Please design the small shaft that carries the tool's rotation across a robot wrist, from a crown gear to a mitre gear. Positions are along its axis, from the torch's centreline.

- Mitre gear: bore 10 H7 with a 3 mm keyway, from 61 to 73, then a 0.5 mm shim.
- Ball bearing 12 × 28 × 8, from 78 to 86.
- Crown gear: bore 12 with a 4 mm keyway, hub from 128 to 142.5, with a 0.5 mm shim at each end.
- Ball bearing 10 × 22 × 6, from 143 to 149.

The shims set both gears, so each must seat against something firm. Neither gear may be hammered or shrunk on, as the bearings are already close by. Peak torque is 10.5 N m, at up to about 390 rpm, in grease. We make 400 a year.

Everything has to slide on from one end or the other, so the shaft is thickest in the middle and steps down both ways: 16 mm between 86 and 127.5, then 12, then 10 at both ends. The steps are the shoulders for the shims and the first bearing.

The gears go on cold over keys. An M4 thread in each end takes a screw and washer, which clamp gear or bearing against its shoulder. The shaft stops 0.2 mm short of each washer, so that the screw clamps the stack and not the shaft.

The weakest place is the 10 mm seat of the mitre gear. Its key seat leaves 8.2 mm of height with an M4 hole inside, and 8.0 mm where the groove beside the shoulder crosses the key seat's inner end. Taken as a round tube of 8.0 mm, it sees about 110 MPa of shear at 10.5 N m. The gear overhangs its bearing, so its tooth force bends the seat too: about 840 N, 10 mm beyond the inner end of the key seat, gives some 180 MPa. Together they count as about 260 MPa of plain tension. Tempered 42CrMo4 yields at 650 MPa or more, so it carries that and needs no hardening after turning. The bearing and gear seats are ground. In plain corners at 73.5 and 127.5 the wheel would leave a radius, and the shims would ride on it instead of lying flat: a radius of 0.3 mm holds a shim with 0.05 mm of play all round some 0.13 mm off its shoulder. Each of these two seats therefore has a groove 1 mm wide and 0.2 mm deep, right beside its shoulder.

The part in CadQuery (millimetres):

```python
"""Cross shaft."""

import cadquery as cq

PITCH = {3: 0.5, 4: 0.7, 5: 0.8, 6: 1, 8: 1.25, 10: 1.5, 12: 1.75, 16: 2}
TAP_DRILL = {3: 2.5, 4: 3.3, 5: 4.2, 6: 5, 8: 6.8, 10: 8.5, 12: 10.2, 16: 14}

LEAD_IN = 0.5
END_GAP = 0.2  # the smaller gears are pushed on cold, H7/h5, over tight keys; an end screw clamps each, and the shaft stops this short of its washer
SHIM = 0.5
MITRE_TOE = 11
MITRE_BACK = 23
CROSS_ROLLER_WIDTH = 8
SHAFT_BEARING_BORE, SHAFT_BEARING_WIDTH = 10, 6
MITRE_BEARING_BORE = 12
END_WASHER_WIDTH = 1
CROSS_BEARINGS = (78, 143)
CROWN_SEAT = CROSS_BEARINGS[0] + CROSS_ROLLER_WIDTH
DRIVE_AXIS = 1 * (80 + 20) / 2  # module and teeth of the ring gear and its pinion


def key_top(shaft, width):
    """How far a DIN 6885 key stands from the axis."""
    return shaft / 2 + {2: 0.8, 3: 1.2, 4: 1.5, 5: 2, 6: 2.5, 8: 3, 12: 3}[width]


MITRE_BORE, CROWN_6_HUB = 10, (12, 128, CROSS_BEARINGS[1] - SHIM)
MITRE_SEAT = DRIVE_AXIS + MITRE_BACK + SHIM
CROSS_START = DRIVE_AXIS + MITRE_TOE + END_GAP
CROSS_END = CROSS_BEARINGS[1] + SHAFT_BEARING_WIDTH - END_GAP
COLLAR = 16
COLLAR_END = CROWN_6_HUB[1] - SHIM
HUB_END = CROWN_6_HUB[2] - END_GAP
# Grooves (diameter, from, to) in which the grinding wheel runs out, so that the shims lie flat on their shoulders
SHIM_RELIEFS = [(MITRE_BORE - 0.4, MITRE_SEAT - 1, MITRE_SEAT), (CROWN_6_HUB[0] - 0.4, COLLAR_END, COLLAR_END + 1)]
KEYS = {"Crown key": (4, 4, 10), "Mitre key": (3, 3, 10)}  # DIN 6885 A: width, height, length
KEY_SEATS = [("Crown key", CROWN_6_HUB[0], 135), ("Mitre key", MITRE_BORE, 67.8)]
SCREW, SCREW_LENGTH = 4, 10

# The turned piece; every outer corner gets a lead-in
result = (
    cq.Workplane("XZ")
    .moveTo(0, CROSS_START)
    .lineTo(MITRE_BORE / 2 - LEAD_IN, CROSS_START)
    .lineTo(MITRE_BORE / 2, CROSS_START + LEAD_IN)
    .lineTo(MITRE_BORE / 2, MITRE_SEAT)
    .lineTo(MITRE_BEARING_BORE / 2 - 0.3, MITRE_SEAT)
    .lineTo(MITRE_BEARING_BORE / 2, MITRE_SEAT + 0.3)
    .lineTo(MITRE_BEARING_BORE / 2, CROWN_SEAT)
    .lineTo(COLLAR / 2 - LEAD_IN, CROWN_SEAT)
    .lineTo(COLLAR / 2, CROWN_SEAT + LEAD_IN)
    .lineTo(COLLAR / 2, COLLAR_END - LEAD_IN)
    .lineTo(COLLAR / 2 - LEAD_IN, COLLAR_END)
    .lineTo(CROWN_6_HUB[0] / 2, COLLAR_END)
    .lineTo(CROWN_6_HUB[0] / 2, HUB_END - 0.3)
    .lineTo(CROWN_6_HUB[0] / 2 - 0.3, HUB_END)
    .lineTo(SHAFT_BEARING_BORE / 2, HUB_END)
    .lineTo(SHAFT_BEARING_BORE / 2, CROSS_END - LEAD_IN)
    .lineTo(SHAFT_BEARING_BORE / 2 - LEAD_IN, CROSS_END)
    .lineTo(0, CROSS_END)
    .close()
    .revolve(360, (0, 0, 0), (0, 1, 0))
)

for d, start, end in SHIM_RELIEFS:
    groove = cq.Workplane("XY", origin=(0, 0, start)).circle(d / 2 + 0.5).circle(d / 2).extrude(end - start)
    result = result.cut(groove)

for key, d, at in KEY_SEATS:
    width, height, length = KEYS[key]
    seat = (
        cq.Workplane("YZ", origin=(key_top(d, width) - height, 0, at))
        .slot2D(length, width, 90)
        .extrude(height)
    )
    result = result.cut(seat)

# The tapped holes that the end screws go into
thread = SCREW_LENGTH - (END_WASHER_WIDTH + END_GAP) + 2 * PITCH[SCREW]
for end in ("<Z", ">Z"):
    result = (
        result.faces(end)
        .workplane(origin=(0, 0, 0))
        .cboreHole(TAP_DRILL[SCREW], SCREW, thread, thread + 2 * PITCH[SCREW])
    )
```
